- Lifts a shutter blade from its drive shaft to just under a sputter target, and swings it.
- Datum: the shoulder of the shaft, whose axis is 42 mm from the chamber's.
- Shaft: above the shoulder a 7 mm spigot, 25 mm long, with a flat 2.5 mm from its axis between 4.5 and 23.5 mm up. An M3 screw will lock on this flat.
- Baffle: a 17 mm hole round the post, up to 4 mm above the shoulder.
- Blade: lies flat 89 mm up, on two M3 screws on a 12 mm circle. Seen from above, their line is 24° anticlockwise of the way the flat faces.
- Stage: when tilted and turning it sweeps to 33.6 mm from the chamber's axis, and further with specimens on it. Its tilt axis is set between 36.5 and 52.5 mm up.
- Loads: 0.55 N m from the motor; a 50 N knock at the top.
- High vacuum: vent every cavity, no coatings. 150 a year.

The post has to be slim in the middle, where the stage sweeps past, and wider at both ends. It is turned in one piece from stainless 304.

- **Foot.** 13 mm across and 30 mm high, it holds the 7 mm reamed socket and gives the M3 lock 3 mm of thread. It clears the baffle by 2 mm.
- **Rod.** At 10 mm across it leaves 42 − 5 − 33.6 = 3.4 mm to the tilted stage. The foot comes nearer when the stage is at its lowest: its upper edge then lies 6.5 mm below the tilt axis and 42 − 6.5 = 35.5 mm to the side, and the stage's rim swings 33.6 mm round that axis. This leaves √(35.5² + 6.5²) − 33.6 = 2.5 mm, which is all that specimens may add to the stage's reach there. A 50 N knock bends its lower end by 50 × 56 / 98 = 29 MPa. The motor's torque adds 2.8 MPa of shear.
- **Hub.** 20 mm across, it gives the thin blade a broad seat.
- **Vents.** A side hole opens the socket above the spigot's tip. Small holes run from the blade's threads down through the hub, and come out beside the rod.

The part in OpenSCAD (millimetres):

```openscad
// Shutter post.

$fn = 96;
eps = 0.01;

PITCH = 0.5;  // M3
EDGE = 0.5;  // the usual chamfer of turned pieces
BLEED_D = 1.5;  // lets the air out of a blind hole in the vacuum

CASE_H = 175;
FOOT_H = 10;
DECK_Z = FOOT_H + CASE_H;
DECK_PLATE_T = 1.5;
COLLAR_Z = DECK_Z + DECK_PLATE_T;
SHUTTER_SWING = 66;
SHAFT_D = 10;
SHAFT_SHOULDER = 122.5;
SPIGOT_D = 7;
SPIGOT_L = 25;
SOCKET_CORE = SPIGOT_D - 0.2;
SOCKET_REAMED = SPIGOT_L + 0.5;
SOCKET_BLEED = SPIGOT_L + 1.5;
SOCKET_DRILLED = SPIGOT_L + 3;
BLADE_Z = 398;
HUB_D = 20;
HUB_H = 13;
LOCK_Z = 321;
LOCK_D = 13;
SHOULDER_Z = COLLAR_Z + SHAFT_SHOULDER;
BLADE_TURN = 180 - SHUTTER_SWING;
BLADE_CIRCLE = 12;
HUB_TAP = 6.5;

top = BLADE_Z - SHOULDER_Z;
foot = SOCKET_DRILLED + 2;
rod = SHAFT_D / 2;
fillet_r = 0.5;  // under the hub

// A hole down from z = 0.
module drill(d, depth) {
    translate([0, 0, -depth]) cylinder(d = d, h = depth + eps);
}

// Blind threads, drilled three pitches deeper.
module tap(d, depth) {
    drill(d, depth);
    drill(d - PITCH, depth + 3 * PITCH);
}

module countersink(mouth, bore, angle = 90) {
    slope = tan(angle / 2);
    depth = (mouth - bore) / 2 / slope;
    translate([0, 0, -depth - eps])
        cylinder(r1 = bore / 2 - eps * slope, r2 = mouth / 2 + eps * slope, h = depth + 2 * eps);
}

// The reamed, vented socket that sits on a drive shaft's spigot, in a foot of that diameter.
module spigot_socket(d) {
    rotate([180, 0, 0]) {
        drill(SPIGOT_D, SOCKET_REAMED);
        drill(SOCKET_CORE, SOCKET_DRILLED);
        countersink(SPIGOT_D + 2 * EDGE, SPIGOT_D, 60);
    }
    translate([0, d / 2, SOCKET_BLEED]) rotate([-90, 0, 0]) drill(BLEED_D, d / 2);
}

module blank() {
    rotate_extrude() polygon([
        [0, 0],
        [LOCK_D / 2 - EDGE, 0],
        [LOCK_D / 2, EDGE],
        [LOCK_D / 2, foot],
        [rod, foot + 3],
        for (a = [180:-5:90])
            [rod + fillet_r + fillet_r * cos(a), top - HUB_H - fillet_r + fillet_r * sin(a)],
        [HUB_D / 2, top - HUB_H],
        [HUB_D / 2, top - EDGE],
        [HUB_D / 2 - EDGE, top],
        [0, top]
    ]);
}

difference() {
    blank();
    spigot_socket(LOCK_D);
    translate([0, -LOCK_D / 2, LOCK_Z - SHOULDER_Z]) rotate([90, 0, 0]) drill(3, LOCK_D / 2);  // M3
    for (a = [0, 180])
        rotate([0, 0, BLADE_TURN + a]) translate([BLADE_CIRCLE / 2, 0, top]) {
            tap(3, HUB_TAP);
            drill(BLEED_D, HUB_H + 1);
        }
}
```
